Inside a small gripper, air at 0.5 MPa drives this piston 14 mm down a blind 20 mm anodised bore to shut the jaws, and a spring of 18 mm outside diameter under it pushes back with 25 to 40 N. It joins the end of a 6 mm steel rod with an M3 thread 8.5 mm deep; taking the rod's end face as datum, the bore's blind end is 16 mm above it with the jaws open. A slit rubber magnet ring, 19.4 × 13 × 4 mm, must ride on the piston about 9 mm above the datum, to work a switch outside the barrel. Each gripper has one, so 600 a year.

Everything stacks up within 16 mm: a seal, a magnet and a way to tighten the piston. I turn it 13 mm high from C360 brass, which doesn't disturb the magnet's field and runs well on the anodised bore.

The seal sits low, a 2 mm O-ring squeezed 15% in a groove 1.7 mm deep. Above it a 13 mm neck, 4 mm high and centred at 8.5 mm, takes the slit ring. Lands of 19.92 mm on both sides guide the piston and keep the magnet off the bore.

A through screw would be a leak path, so the piston is solid with its own M3 stub. Two blind 3 mm holes in the crown take a pin spanner. Air presses the piston onto the rod; in work only the spring pulls on the stub, and 40 N on its 2.3 mm undercut is 10 MPa. Tightening loads it far more: 0.2 N·m draws it with about 330 N, which is 80 MPa, or 110 MPa with the twist. Half-hard C360 yields above 170 MPa, so I set the spanner to 0.2 N·m and no more, with medium threadlocker on the stub.

CAD program (build123d, mm):

```python
"""Grip piston. Solid, so that no air passes the seal; a pin spanner draws its stub tight in the rod, which is held by the flat head at its other end."""

import math
from build123d import *

LEAD_IN = 0.5
GROOVE_W = 2.5
GROOVE_DEPTH = 1.7
SPANNER_PIN = 3
SPANNER_DEPTH = 2.5
GRIP_BORE = 20
PISTON_H = 13
PISTON_STUB = 6
GRIP_SPANNER_HOLES = (-3.5, 3.5)  # inside the magnet's seat
GRIP_SEAL_Z, MAGNET_Z, MAGNET_T, MAGNET_SEAT = 3.5, 8.5, 4, 13


def half_section(points):
    """The (radius, z) outline of a turned piece, ready to revolve about Z."""
    return Plane.XZ * Face(Wire.make_polygon(points))


def steps(start, *lengths, edge=LEAD_IN):
    """The (radius, z) outline of a solid shaft from its (diameter, end[, chamfer]) steps; every outer corner is chamfered."""
    points, z = [(0, start)], start
    for k, (d, end, *own) in enumerate(lengths):
        before, after = lengths[k - 1][0] if k else 0, lengths[k + 1][0] if k + 1 < len(lengths) else 0
        c = own[0] if own else edge
        a, b = (min(c, (d - other) / 2) if d - other > 0.5 else 0 for other in (before, after))
        points += [(d / 2 - a, z), (d / 2, z + a), (d / 2, end - b), (d / 2 - b, end)]
        z = end
    points.append((0, z))
    return [p for k, p in enumerate(points) if not k or math.dist(p, points[k - 1]) > 1e-6]


class Bore(BasePartObject):
    """A hole of (radius, depth) corners, sunk along -z of each current location."""

    _applies_to = [BuildPart._tag]

    def __init__(self, *corners):
        outline = [(0, -corners[0][1]), *[(r, -depth) for r, depth in corners]]
        if outline[-1][0]:
            outline.append((0, outline[-1][1]))
        super().__init__(Solid.revolve(half_section(outline), 360, Axis.Z), mode=Mode.SUBTRACT)


def span(size, middle=0):
    return middle - size / 2, middle + size / 2


def land(bore, end):
    """The step of a piston that runs in the bore."""
    return bore - 0.08, end, 0.3


def seal_groove(bore, z):
    """A land and the groove after it; a 2 mm O-ring is squeezed 15%."""
    return land(bore, z - GROOVE_W / 2), (bore - 2 * GROOVE_DEPTH, z + GROOVE_W / 2)


def spanner_holes(ys, crown):
    """Blind holes for a pin spanner in a piston's crown."""
    with Locations(*[(0, y, crown) for y in ys]):
        Bore((SPANNER_PIN / 2, 0), (SPANNER_PIN / 2, SPANNER_DEPTH), (0, SPANNER_DEPTH + 0.3 * SPANNER_PIN))


low, high = span(MAGNET_T, MAGNET_Z)
with BuildPart() as piston:
    revolve(half_section(steps(-PISTON_STUB, (3, -1.2, 0.4), (2.3, 0), *seal_groove(GRIP_BORE, GRIP_SEAL_Z), land(GRIP_BORE, low), (MAGNET_SEAT, high), land(GRIP_BORE, PISTON_H))), Axis.Z)
    spanner_holes(GRIP_SPANNER_HOLES, PISTON_H)

result = piston.part
```
